A plug-in connector block has to stand upright beside a robot's gear case, where the harness fans out to the motors. It needs a support.

Datum: midway between two M8 threads in a pad on the case's side; x up, y across, in mm.

- Threads at (0, ±22). The pad is 30 high and 72 wide, and stands 6 proud of the case wall behind.
- Block: 130 high, 64 wide, 46 deep, 0.45 kg. Its foot reaches from x = 25 to 185. M6 screws at (32, 0) and (178, 0) go 8 deep past the foot.
- Both the block and its plugs are fitted from outside.
- Plugging and cable pull: 60 N at the block's middle.
- Room: x -40 to 210, y ±60.
- 1,200 a year.

Pad and block face the same way, and the block may lie in the pad's own plane. So the support needs no bend: a flat strip of 3 mm DC01 sheet, 208 × 90 mm, cut by laser.

The pull of 60 N lifts the strip off the pad's upper edge, so the M8 screws hold it, 105 mm below the pull. That is 6.3 N m on a section that their holes leave 72 mm wide, or about 57 MPa. DC01 yields at 140 MPa or more, so the strip holds.

The block's screws need threads deeper than the sheet, and nobody can hold a loose nut behind it. Two 8.7 mm holes take M6 clinch nuts, pressed in from the back. Nut and screw end stand about 5 mm behind the sheet, and the wall is 6 mm away, so they just clear it.

Two 9 mm holes take the M8 screws. Their heads lie below the block's foot, so a key reaches them with the block in place. The strip is powder-coated.

CAD program (CadQuery, mm):

```python
"""Side post."""

import cadquery as cq

SHEET = 3.04
CLEARANCE = {3: 3.4, 4: 4.5, 5: 5.5, 6: 6.6, 8: 9, 10: 11, 12: 13.5, 16: 17.5, 20: 22}
CLINCH = {4: (5.4, 7.9, 2), 6: (8.7, 11, 4)}  # self-clinching nuts: hole, body, height


def pair(x, y, dx, dy):
    return [(x - dx / 2, y - dy / 2), (x + dx / 2, y + dy / 2)]


JUNCTION = (64, 130, 46)  # connector block of the harness

x0, x1, y0, y1 = -20, 188, -45, 45
fixing = pair(0, 0, 0, 44)
nuts = pair(105, 0, JUNCTION[1] + 16, 0)

result = (
    cq.Workplane("XY")
    .box(x1 - x0, y1 - y0, SHEET, centered=False)
    .translate((x0, y0, 0))
    .edges("|Z")
    .fillet(4)
)
holes = (
    cq.Workplane("XY", origin=(0, 0, -1))
    .pushPoints(fixing)
    .circle(CLEARANCE[8] / 2)
    .extrude(SHEET + 2)
    .pushPoints(nuts)
    .circle(CLINCH[6][0] / 2)
    .extrude(SHEET + 2)
)
result = result.cut(holes)
```
